Keeps a motor's upper ball bearing from leaving its seat while the rotor is off.

- Datum: top face of the bearing carrier, on the shaft's axis.
- Bearing: 19 mm outside, 0.3 mm below the datum. Its outer ring, 16.2 to 19 mm, slides and is pushed up by a spring with about 10 N when it reaches this part.
- Carrier: four M2 threads on a 28 mm circle at 45 degrees, in spokes 7.6 mm wide. Between the spokes, cooling ducts from 11.8 to 17.2 mm radius must stay open.
- Rotor: a boss up to 13.5 mm across turns through the middle. Above, the rotor's underside passes 3.2 mm over the datum; screw heads of 1.6 mm must also fit.
- Open to damp air.
- 30,000 a year.

The load is only about 10 N, so room and airflow set the shape. Screw heads of 1.6 mm under a rotor at 3.2 mm leave 1.6 mm for sheet and running clearance together. The sheet is 0.8 mm, and the other 0.8 mm is clearance.

The body is a disc of 11.8 mm radius, which ends where the ducts begin. Four arms, 5.4 mm wide, reach out to the screws and lie within the 7.6 mm spokes, so no duct is covered. Radii of 1.5 mm join the arms to the disc.

The 16 mm bore covers the full width of the bearing's outer ring and stays more than 1 mm clear of the turning boss. Being flat, the cover leaves the 0.3 mm gap to the bearing, so the ring can still slide on its spring.

Aluminium 5052-H32 stands damp air uncoated. One compound die pierces the bore and the four 2.4 mm holes and blanks the outline.

The model, in build123d:

```python
"""Bearing cover."""

from math import cos, radians, sin
from build123d import *

LOW = (Align.CENTER, Align.CENTER, Align.MIN)
FOOT_PCD = 30
DUCT_IN = 11.8
COVER_T, COVER_PCD, COVER_BORE = 0.8, 28, 16
HUB_PCD = 20


def polar(r, angle):
    return r * cos(radians(angle)), r * sin(radians(angle))


def ring_of(pcd, count, first):
    return [polar(pcd / 2, first + k * 360 / count) for k in range(count)]


FOOT_SCREWS, COVER_SCREWS, HUB_SCREWS = (ring_of(pcd, 4, 45) for pcd in (FOOT_PCD, COVER_PCD, HUB_PCD))


def cover_outline():
    with BuildSketch() as outline:
        Circle(DUCT_IN)
        for angle in (45, 135):
            SlotCenterToCenter(COVER_PCD, 5.4, rotation=angle)
        fillet([v for v in outline.vertices() if abs(Vector(v).length - DUCT_IN) < 0.01 and min(abs(v.X), abs(v.Y)) > 1], 1.5)
    return outline.sketch


with BuildPart() as cover:
    extrude(cover_outline(), amount=COVER_T)
    Cylinder(COVER_BORE / 2, COVER_T, align=LOW, mode=Mode.SUBTRACT)
    with Locations(*COVER_SCREWS):
        Cylinder(1.2, COVER_T, align=LOW, mode=Mode.SUBTRACT)

result = cover.part
```
